An air cylinder that closes the jaws of a pipe saw needs a seat which brings its axis 65 mm above the saw's table, level with the bar that it pushes. The cylinder is 85 mm long, 92 mm wide and 36 mm high, and is held by two long M6 screws that run down through it into threads in the table, on its centreline 18 and 43 mm behind its front; the table ends 53 mm behind that front. The cylinder pushes forward with 965 N at 6 bar, 380,000 times a year indoors, and 20 seats a year are needed.

Height is the one size that matters: 65 mm less half the cylinder's 36 mm gives 47 mm. At another height the piston rods would push out of line with the bar. The seat is a piece of S235 bar, 65 × 80 mm, sawn off and milled on both cut faces so that they are flat and parallel, then painted.

Its outline stays inside the cylinder's, 8 mm behind the front and 6 mm in from each side. It overhangs the table's edge by 20 mm and so supports the cylinder further back.

Two plain 6.6 mm holes let the screws clamp cylinder, seat and table together, so the seat needs no threads. The thrust tries to tip the stack back over the table's edge with 965 N × 65 mm = 63 N m. The front screw, 35 mm from that edge, takes about 1.7 kN of it, which is little for an M6.

The part in build123d (millimetres):

```python
"""Cylinder seat."""

from build123d import *

TABLE_Z = 180
CLAMP_X = 160
CLAMP_H = 36
CLAMP_Z = 245
CLAMP_SCREWS_X = (178, 203)
CLEAR = {3: 3.4, 4: 4.5, 5: 5.5, 6: 6.6, 8: 9, 10: 11, 12: 13.5, 16: 17.5}
Z = Vector(0, 0, 1)
CUT = Mode.SUBTRACT
BASE = (Align.CENTER, Align.CENTER, Align.MIN)


def both(size):
    return (-size / 2, size / 2)


def block(x, y, z, mode=Mode.ADD):
    with Locations((sum(x) / 2, sum(y) / 2, sum(z) / 2)):
        Box(abs(x[1] - x[0]), abs(y[1] - y[0]), abs(z[1] - z[0]), mode=mode)


def boss(starts, way, d, length, mode=Mode.ADD):
    with Locations(*[Plane(p, z_dir=way) for p in starts]):
        Cylinder(d / 2, length, align=BASE, mode=mode)


def drill(starts, way, d, depth, counterbore=None, pointed=False):
    boss(starts, way, d, depth, CUT)
    if counterbore:
        boss(starts, way, *counterbore, CUT)
    if pointed:  # a drill point of 140 degrees
        with Locations(*[Plane(Vector(p) + way * depth, z_dir=way) for p in starts]):
            Cone(d / 2, 0, 0.18 * d, align=BASE, mode=CUT)


height = CLAMP_Z - CLAMP_H / 2 - TABLE_Z
with BuildPart() as seat:
    block((8, 73), both(80), (0, height))
    drill([(x - CLAMP_X, 0, 0) for x in CLAMP_SCREWS_X], Z, CLEAR[6], height)

result = seat.part
```
